Design the piece that joins a robot joint's gear to the next link. Zero is the link's end face, with the gear above.

- Link: a Ø144 seat, 7 mm deep, with ten M5 hexagon screws on Ø129 at 30° steps, none at 0° and 180°. They are already in, loose, and are tightened from the side after closing. An M3 alignment screw enters radially at 0°, 3 mm down.
- Joint housing: turns 7 mm above zero. Its shaft seal needs a Ø115 running surface.
- Slide ring: a slit PTFE ring, bore Ø144.4 when open, lies on the link's end face in this gap. It needs a rim 1 mm high to centre it.
- Gear: face at 16 mm, outside Ø110 h6, sixteen M5 × 40 screws on Ø97 from below.
- On the axis: a Ø37 × 7 bearing, flush with the gear's face, on a 2 mm wave spring; under it a pressed-in Ø12 wire tube.

Peak torque is 330 N m, and 619 N m when the brake slips. 6,000 a year.

The link's screws are in place before this part arrives, so its 8 mm disc has ten keyholes: Ø10 eyes pass the heads, and an 8° twist brings 5.5 mm slots under them. Lanes 1 mm deep run out through the rim, so that a 5 mm thick spanner fits between washer and housing with 1 mm to spare.

Nearly everything else is round and coaxial, so it is turned from 6061 and then milled. A 3 mm collar centres on the gear's Ø110. The Ø37 pocket is 9 mm deep, for bearing and spring. The wire tube presses into Ø11.97 and stands on a shoulder.

Sixteen screws at about 9 kN and a friction of 0.15 hold 16 × 9,000 × 0.15 × 0.0485 = 1,048 N m, above the 619. The link's ten screws, class 8.8 at about 6.5 kN, are the weaker side: 10 × 6,500 × 0.15 × 0.0645 = 629 N m, only 2% above the 619. They are tightened with a torque spanner, but even that leaves their force uncertain by about 20%, so friction may hold only 0.8 × 629 = 503 N m. The M3 alignment screw then bears the other 116 N m: 116 / 0.072 = 1,600 N, and in class 8.8 it shears at about 2,400 N. So it must be in before the arm is loaded: without it, a slip could turn the eyes back under the heads. Hard anodising gives the seal a hard surface to run on.

CAD program (CadQuery, mm):

```python
"""Large output flange."""

import math
import cadquery as cq

PITCH = {2: 0.4, 3: 0.5, 4: 0.7, 5: 0.8, 6: 1, 8: 1.25}
CLEARANCE_HOLE = {2: 2.2, 3: 3.4, 4: 4.5, 5: 5.5, 6: 6.6, 8: 8.5}
COUNTERBORE = {2: 4.2, 3: 6, 4: 8, 5: 10, 6: 11}
KEYHOLE = {4: 8.6, 5: 10}  # passes the hexagon head and its washer
SPANNER_LANE = {4: (-9, 13), 5: (-10.5, 15)}  # to each side of a seam screw: room for the spanner's jaws and for the keyhole's eye
SEAM_PLAY = 0.075
PRESS = 0.015
LEAD_IN = 0.5


class Seam:
    """A twist-lock seam: a keyholed disc in a lipped seat. Its z = 0 is the lip's face, and x points to the alignment screw."""

    def __init__(self, seat, circle, angles, screw=4, disc=7, sink=0):
        self.seat = seat
        self.circle = circle  # of the screws
        self.angles = angles
        self.screw = screw
        self.disc = disc
        self.sink = sink  # of the spanner's lanes in an output flange; a spanner 4 or 5 thick then has 1 to spare

    @property
    def ledge(self):
        return DISC_PROUD - self.disc

    @property
    def twist(self):
        return math.ceil(math.degrees((KEYHOLE[self.screw] + self.screw + 2) / 2 / self.circle))


DISC_PROUD = 1
ALIGN_DEPTH = 3
ALIGN_THREAD = 6.8
TEN_SCREWS = tuple(a for a in range(0, 360, 30) if a % 180)
LARGE_SEAM = Seam(seat=72, circle=64.5, angles=TEN_SCREWS, screw=5, disc=8, sink=1)


class Module:
    """A driven joint. Round sizes are radii."""

    def __init__(self, nose, seam, gap, hub, land, hub_circle, seal, dish, screw, bearing_seat):
        self.nose = nose  # the barrel's end, below the origin
        self.seam = seam
        self.gap = gap  # from the nose to the next link
        self.hub = hub  # the circular spline's ground outside
        self.land = land  # the output seal runs on it
        self.hub_circle = hub_circle
        self.seal = seal
        self.dish = dish
        self.screw = screw
        self.bearing_seat = bearing_seat

    @property
    def output(self):
        return -self.nose - self.gap

    @property
    def gear_face(self):
        return -self.nose + self.seal + 1

    @property
    def front_bearing(self):
        return self.gear_face - BEARING_WIDTH

    @property
    def axle_foot(self):
        return self.output + self.seam.ledge + self.dish + 1


LARGE = Module(nose=82.3, seam=LARGE_SEAM, gap=7, hub=55, land=57.5, hub_circle=48.5, seal=8, dish=3,
               screw=5, bearing_seat=18.5)
BEARING_WIDTH = 7
WAVE_SPRING = 2
SPLINE_PILOT = 3
HUB_SCREWS = 16  # class 12.9, tightened to 9 N m
AXLE = 6
AXLE_BORE = 5


def polar(radius, angle):
    return radius * math.cos(math.radians(angle)), radius * math.sin(math.radians(angle))


def turned(points):
    """A solid of revolution about z, from its (radius, z) outline."""
    return cq.Workplane("XZ").polyline(points).close().revolve(360, (0, 0), (0, 1))


def tap_drill_depth(thread, pitch):
    return thread + 1.5 * pitch + 0.1


def tapped_hole(d, thread):
    """A blind thread down from z = 0, with the tap drill's hole beyond it."""
    pitch = PITCH[d]
    core, depth = (d - pitch) / 2, tap_drill_depth(thread, pitch)
    return turned([(0, 0), (d / 2, 0), (d / 2, -thread), (core, -thread), (core, -depth), (0, -depth - 0.6 * core)])


def keyhole_cutter(seam):
    """A slot along the screws' circle, from the screw at angle 0 to the keyhole's eye."""
    half = CLEARANCE_HOLE[seam.screw] / 2
    inner, outer = seam.circle - half, seam.circle + half
    level = cq.Workplane("XY", origin=(0, 0, seam.ledge))
    slot = (
        level.moveTo(inner, 0)
        .threePointArc((seam.circle, -half), (outer, 0))
        .threePointArc(polar(outer, seam.twist / 2), polar(outer, seam.twist))
        .lineTo(*polar(inner, seam.twist))
        .threePointArc(polar(inner, seam.twist / 2), (inner, 0))
        .close()
        .extrude(seam.disc)
    )
    eye = level.moveTo(*polar(seam.circle, seam.twist)).circle(KEYHOLE[seam.screw] / 2).extrude(seam.disc)
    return slot.union(eye)


def disc_outline(seam):
    """The rim of a seam's disc, from its seating face round to the neck."""
    rim = seam.seat - SEAM_PLAY
    return [(rim - LEAD_IN, seam.ledge), (rim, seam.ledge + LEAD_IN), (rim, DISC_PROUD)]


def output_flange_outlines(m):
    """Outside and inside, each from the seam to the gear, in the frame of the seam."""
    face, bearing, foot = (z - m.output for z in (m.gear_face, m.front_bearing - WAVE_SPRING, m.axle_foot))
    seam, top, dish, seat = m.seam, face + SPLINE_PILOT, m.hub_circle - m.screw - 3, AXLE - PRESS
    outside = [*disc_outline(seam), (m.land, DISC_PROUD), (m.land, top - 0.9), (m.land - LEAD_IN, top)]
    inside = [(dish, seam.ledge), (dish - m.dish, seam.ledge + m.dish), (AXLE_BORE + LEAD_IN, seam.ledge + m.dish), (AXLE_BORE, seam.ledge + m.dish + LEAD_IN),
              (AXLE_BORE, foot), (seat, foot), (seat, bearing - 0.3), (seat + 0.3, bearing), (m.bearing_seat, bearing), (m.bearing_seat, face - LEAD_IN),
              (m.bearing_seat + LEAD_IN, face), (m.hub, face), (m.hub, top - 0.3), (m.hub + 0.3, top)]
    return outside, inside


def spanner_lane(m):
    """From the seal land out through the disc's rim. Between the lanes the rim stands proud, and centres the slide ring."""
    near, far = SPANNER_LANE[m.seam.screw]
    return (
        cq.Workplane("XY")
        .box(20, far - near, m.seam.sink, centered=False)
        .edges("|Z")
        .fillet(3.5)
        .translate((m.land + 0.2, near, DISC_PROUD - m.seam.sink))
    )


m = LARGE

outside, inside = output_flange_outlines(m)
part = turned(outside + inside[::-1])

# keyholes and spanner lanes
keyhole, lane = keyhole_cutter(m.seam), spanner_lane(m)
for angle in m.seam.angles:
    part = part.cut(keyhole.rotate((0, 0, 0), (0, 0, 1), angle))
    part = part.cut(lane.rotate((0, 0, 0), (0, 0, 1), angle))

# the thread of the alignment screw
part = part.cut(
    tapped_hole(3, ALIGN_THREAD)
    .rotate((0, 0, 0), (0, 1, 0), 90)
    .translate((m.seam.seat, 0, -ALIGN_DEPTH))
)

# hub screws, sunk into the seating face
part = (
    part.faces("<Z")
    .workplane(origin=(0, 0, 0))
    .polarArray(m.hub_circle, 180 / HUB_SCREWS, 360, HUB_SCREWS)
    .cboreHole(CLEARANCE_HOLE[m.screw], COUNTERBORE[m.screw], m.screw + 1)
)

result = part
```
